In a press brake, a long wedge under the die rail is drawn out endwise to arch the rail: 40 mm of travel gives 2.0 mm of crown, in proportion. The setter must be able to read the crown in steps of 0.2 mm at the machine's end. The wedge's end face is the datum. It has an M8 thread 15 deep, in line with an 11 mm hole through a cover plate 15 thick. The plate's outer face is 80 mm from the datum at zero crown and 40 mm at full crown. The part carries no load but lives among oil and mill scale. Twenty are needed each year.

Reading 0.2 mm of crown means showing 40 / 2.0 × 0.2 = 4 mm of wedge travel, which is easy to see directly. So the scale is a rod that moves with the wedge and comes out through the plate.

It is turned from C45 bar, 10 mm in diameter, with 0.5 mm of room all round in the 11 mm hole. Eleven grooves, 1 wide and 0.5 deep, lie 4 mm apart from 40 to 80 mm from the shoulder. The groove level with the plate's face gives the reading, and cut grooves stay legible under oil and dirt. The rod is 84 long, so 4 mm still shows at zero. Its M8 stud is 12 long with an undercut behind the thread, so the shoulder pulls up flat on the wedge.

CAD program (FreeCAD, mm):

```python
"""Crown scale. Comes out of the plate with the wedge; each ring that shows is 0.2 of crown"""

import FreeCAD as App
import Part
from FreeCAD import Vector


def span(size, middle=0):
    """The two ends of a size about its middle."""
    return middle - size / 2, middle + size / 2


def row(count, pitch, middle=0):
    """Evenly spaced places about a middle."""
    return [middle + pitch * (k - (count - 1) / 2) for k in range(count)]


LENGTH = 4050
WEDGE_TRAVEL = 40
RAMP_PITCH = 120
RAMP_XS = row(33, RAMP_PITCH)
WEDGE_END = RAMP_XS[0] + WEDGE_TRAVEL / 2 - RAMP_PITCH / 2
CROWN_PLATE_T = 15
CROWN_SCALE_D = 10
CROWN_SCALE_STUD = 12
CROWN_ZERO = LENGTH / 2 + CROWN_PLATE_T + WEDGE_END


def turned(corners):
    """A half section (radius, z) revolved about the z axis."""
    points = [Vector(r, 0, z) for r, z in corners]
    face = Part.Face(Part.makePolygon(points + points[:1]))
    return face.revolve(Vector(0, 0, 0), Vector(0, 0, 1), 360)


CROWN_TICKS = row(11, WEDGE_TRAVEL / 10, CROWN_ZERO - WEDGE_TRAVEL / 2)

radius = CROWN_SCALE_D / 2
corners = [(0, -CROWN_SCALE_STUD), (3, -CROWN_SCALE_STUD), (4, 1 - CROWN_SCALE_STUD), (4, -3), (3, -3), (3, 0), (radius, 0)]
for z in CROWN_TICKS:
    low, high = span(1, z)
    corners += [(radius, low), (radius - 0.5, low), (radius - 0.5, high), (radius, high)]
corners += [(radius, CROWN_ZERO + 4), (0, CROWN_ZERO + 4)]

result = turned(corners)
Part.show(result)
```
